A prosthetic knee hangs between two of these links, one on each side. Datum: the lower pivot's axis, at the link's inner face.

- **Pivots:** 87 mm apart. At each, an axle end of 8.53 mm enters 4 mm and must not turn in the link.
- **Fixing:** an M6 flanged button screw into each axle; its head is 13.6 mm across and 3.3 mm high.
- **Stop:** a fixed pad, 17.5 mm long, meets the rear edge 15.9 mm up the link. The edge must lie 9 mm behind the pivots' line.
- **Walking loads:** 3.2 kN along the link and 3.6 kN from the stop, which together put 4.4 kN on the lower axle; with the heel loaded, 3.5 kN and 3.1 kN.
- **Room:** 13.5 mm outward from the inner face.
- Visible, touched by clothing, exposed to sweat.
- 3,000 a year, left and right together.

The stop bends the link most. The upper pivot takes 0.66 kN across the link, 71 mm from the stop, which gives 47 N m. Even if the thin front flange carried nothing, bending and compression come to about 270 MPa.

That calls for hardened stainless, here 420 at 32 HRC. Investment casting gives the crowned outside and the scalloped front edge, which would be slow to mill. The shape is symmetrical end for end, so one wax die serves both sides.

The link is 18 mm wide, 10 mm thick at mid length and 7.5 mm at the pivots. There, 14 mm recesses leave a 4.2 mm floor and sink the screw heads flush. The axle ends reach only 4 mm in, so the screws pull the link against the axles' shoulders.

The 8.5 mm seats are ground after hardening for a press fit. The rear edge is ground from them, since it sets where the knee stops.

The model, in CadQuery:

```python
"""Front link."""

from math import sqrt
import cadquery as cq

FRONT_LENGTH = 87
SEAT_D = 8.5
SEAT_LEAD = 0.3
EYE_R, LINK_EDGE = 9, 1
CROWN_MID, CROWN_EYE = 10, 7.5  # thickness at mid length and at the pivots
RIDGE, BEVEL, BEVEL_DROP = 0.7, 14, 1.7  # half the ridge's width; the rear facet's slope, and its fall to the pivots
SCALLOP_R, SCALLOP_WALL, SCALLOP_FLOOR = 115, (3, 5.4), 3.5
RECESS_D, RECESS_FLOOR = 14, 4.2


def crown(top, drop):
    """All that lies under an arc along the front link, which falls by drop from its middle to the pivots."""
    half = FRONT_LENGTH / 2
    radius, reach = (half**2 + drop**2) / (2 * drop), half + 2 * EYE_R
    low = top - radius + sqrt(radius**2 - reach**2)
    return (
        cq.Workplane("XZ")
        .moveTo(-reach, low)
        .threePointArc((0, top), (reach, low))
        .lineTo(reach, -2 * CROWN_MID)
        .lineTo(-reach, -2 * CROWN_MID)
        .close()
        .extrude(3 * EYE_R, both=True)
    )


def front_link_casting():
    """X along the link, +Y to the rear, the inner face on z = 0. The origin lies midway between the pivots, 43.5 from the lower one. Turned end for end, it serves on either side."""
    bevel = (
        crown(0, BEVEL_DROP)
        .rotate((0, 0, 0), (1, 0, 0), -BEVEL)
        .translate((0, RIDGE, CROWN_MID))
    )
    # Scallop along the front edge
    lip, floor = (-RIDGE + 0.2, CROWN_MID + 0.6), (-EYE_R - 1, SCALLOP_FLOOR)
    scallop = (
        cq.Workplane("YZ")
        .moveTo(*lip)
        .threePointArc((-RIDGE - SCALLOP_WALL[0], SCALLOP_WALL[1]), floor)
        .lineTo(-3 * EYE_R, floor[1])
        .lineTo(-3 * EYE_R, lip[1])
        .close()
        .revolve(360, (-RIDGE - SCALLOP_R, 0), (-RIDGE - SCALLOP_R, 1))
    )
    return (
        cq.Workplane("XY")
        .slot2D(FRONT_LENGTH + 2 * EYE_R, 2 * EYE_R)
        .extrude(2 * CROWN_MID)
        .intersect(crown(CROWN_MID, CROWN_MID - CROWN_EYE))
        .intersect(bevel)
        .cut(scallop)
        .edges()
        .filter(lambda e: min(e.startPoint().z, e.endPoint().z) > 0.1)
        .fillet(LINK_EDGE)
    )


# Bearing seat with its lead-in, and the recess above it
seat = (
    cq.Workplane("XZ")
    .polyline(
        [
            (0, 0),
            (SEAT_D / 2 + SEAT_LEAD, 0),
            (SEAT_D / 2, SEAT_LEAD),
            (SEAT_D / 2, RECESS_FLOOR),
            (RECESS_D / 2, RECESS_FLOOR),
            (RECESS_D / 2, RECESS_FLOOR + CROWN_MID),
            (0, RECESS_FLOOR + CROWN_MID),
        ]
    )
    .close()
    .revolve(360, (0, 0), (0, 1))
)

result = (
    front_link_casting()
    .cut(seat.translate((-FRONT_LENGTH / 2, 0, 0)))
    .cut(seat.translate((FRONT_LENGTH / 2, 0, 0)))
)
```
